This part carries one finger of a robot gripper and turns it. Heights are from the lid's inner face, outward positive. A ball bearing of 15 mm bore lies from 0 to 7, and a drawn-cup needle bearing for a 10 mm shaft, without an inner ring, from -24 to -14. A gear with a hexagonal hole, 11 mm across flats, drives it from -12 to 0; a 1.1 mm clip for a 9 mm groove sits under the gear. A washer, 18 x 32 mm, covers the lid from 8 to 8.5. The finger, 9.5 mm wide, rests at 14 under two M4 screws 24 mm apart. It brings 210 N sideways at 48, and the gear 5.5 N m. 600 a year.

The finger pulls well outside its bearings: 210 N at 44.5 mm from the ball bearing's middle puts 415 N on the needles, 22.5 mm further in. A joint between platform and spindle would work loose there, so I turn both in one piece.

The needles run directly on the steel. That asks for 16MnCr5, case hardened, with journals ground to 9.99 and 14.99. The diameters fall toward the inner end, so bearing and gear go on from there; then the clip is pushed into its groove from the side. The hexagon is milled to 10.88, which leaves 0.12 for what the gear's hole moves in hardening.

The platform is 34 across, covers the washer, and is 8 thick. A slot of 9.6 x 2.5 takes the finger's side load off the screws, and 5.5 of thread remains under it.

CAD program (build123d, mm):

```python
"""Finger platform. The lid's inner face lies at z = 93 (BODY_L), and z runs outward."""

import functools
from build123d import *

CLOSE = 0.01
BODY_L = 93
MID_Z = 74
MID_T = 6
GEAR_Z = 81
TOP_BEARING, LOW_BEARING, HEX = ("HK1010", 10, 14, 10), ("6902", 15, 28, 7), 11
HEX_PLAY = 0.12  # across the flats; it takes up what the gear's broached hole moves in the quench
E_CLIP = (9, 18.5, 1.1)
CLIP_ROOM = (21, 1)
PLATFORM_D, PLATFORM_T, PLATFORM_Z = 34, 8, 101.5
PLATFORM_HUB = 18
FINGER_W = 9.5
FINGER_SLOT = (FINGER_W + 0.1, 2.5)
FINGER_SCREWS = [(-12, 0), (12, 0)]
FINGER_Z = PLATFORM_Z + PLATFORM_T - FINGER_SLOT[1]
NEEDLE_Z, GROOVE_Z = MID_Z + MID_T - CLIP_ROOM[1] - TOP_BEARING[3], GEAR_Z - E_CLIP[2] - 0.05
DOWN = (Align.CENTER, Align.CENTER, Align.MAX)


def outline(points, plane=Plane.XY):
    """A polygon of (u, v) corners. A third number chamfers the corner or, if negative, rounds it."""
    with BuildSketch(plane) as sketch:
        Polygon(*[p[:2] for p in points], align=None)
        for u, v, size in (p for p in points if len(p) == 3):
            corner = sketch.vertices().sort_by_distance((u, v, 0))[0]
            chamfer(corner, size) if size > 0 else fillet(corner, -size)
    return sketch.sketch


def half_section(*points):
    """The half section of a round piece, from (diameter, z) corners."""
    return outline([(p[0] / 2, *p[1:]) for p in points], Plane.XZ)


def round_piece(*points):
    with BuildPart() as piece:
        revolve(half_section(*points), Axis.Z)
    return piece.part


def ring(outside, inside, z0, z1):
    return round_piece((inside, z0), (outside, z0), (outside, z1), (inside, z1))


def into(at, along):
    """The place of a hole or screw that enters at this point, in this direction."""
    return Location(Plane(at, z_dir=-Vector(along)))


def cut_holes(places, tool):
    """Takes a hole's shape out of the piece being built, at each place."""
    add([place * tool for place in places], mode=Mode.SUBTRACT)


def at_z(points, z, down=True):
    return [into((x, y, z), (0, 0, -1 if down else 1)) for x, y in points]


@functools.cache
def plain(d, depth):
    return ring(d, 0, -depth, 1)


def hexagon(flats):
    with BuildSketch() as sketch:
        RegularPolygon(flats / 2, 6, major_radius=False)
    return sketch.sketch


SPINDLE_END, HEX_END, HUB_Z, PLATFORM_TOP = NEEDLE_Z + 0.5, BODY_L + 0.3, BODY_L + LOW_BEARING[3] + 0.1, PLATFORM_Z + PLATFORM_T
JOURNALS, SPINDLE_HEX = (TOP_BEARING[1] - CLOSE, LOW_BEARING[1] - CLOSE), HEX - HEX_PLAY


def platform_section(stock=0):
    """The platform and its spindle are one piece. stock: what is left on the two journals for grinding."""
    (top, low), edge = (d + stock for d in JOURNALS), 0.3 + stock / 2
    return half_section((0, SPINDLE_END), (top, SPINDLE_END, edge), (top, GROOVE_Z), (E_CLIP[0], GROOVE_Z), (E_CLIP[0], GEAR_Z), (HEX + 2, GEAR_Z, 1), (HEX + 2, HEX_END),
                        (low, HEX_END, edge), (low, HUB_Z), (PLATFORM_HUB, HUB_Z), (PLATFORM_HUB, PLATFORM_Z), (PLATFORM_D, PLATFORM_Z), (PLATFORM_D, PLATFORM_TOP, 1), (0, PLATFORM_TOP))


with BuildPart() as platform:
    revolve(platform_section(), Axis.Z)
    with BuildSketch(Plane.XY.offset(GEAR_Z)):  # the hexagon that the finger's gear drives
        Circle(HEX)
        add(hexagon(SPINDLE_HEX), mode=Mode.SUBTRACT)
    extrude(amount=HEX_END - GEAR_Z, mode=Mode.SUBTRACT)
    with Locations((0, 0, PLATFORM_TOP)):
        Box(PLATFORM_D + 2, *FINGER_SLOT, align=DOWN, mode=Mode.SUBTRACT)
    cut_holes(at_z(FINGER_SCREWS, FINGER_Z), plain(4, FINGER_Z - PLATFORM_Z))

result = platform.part
```
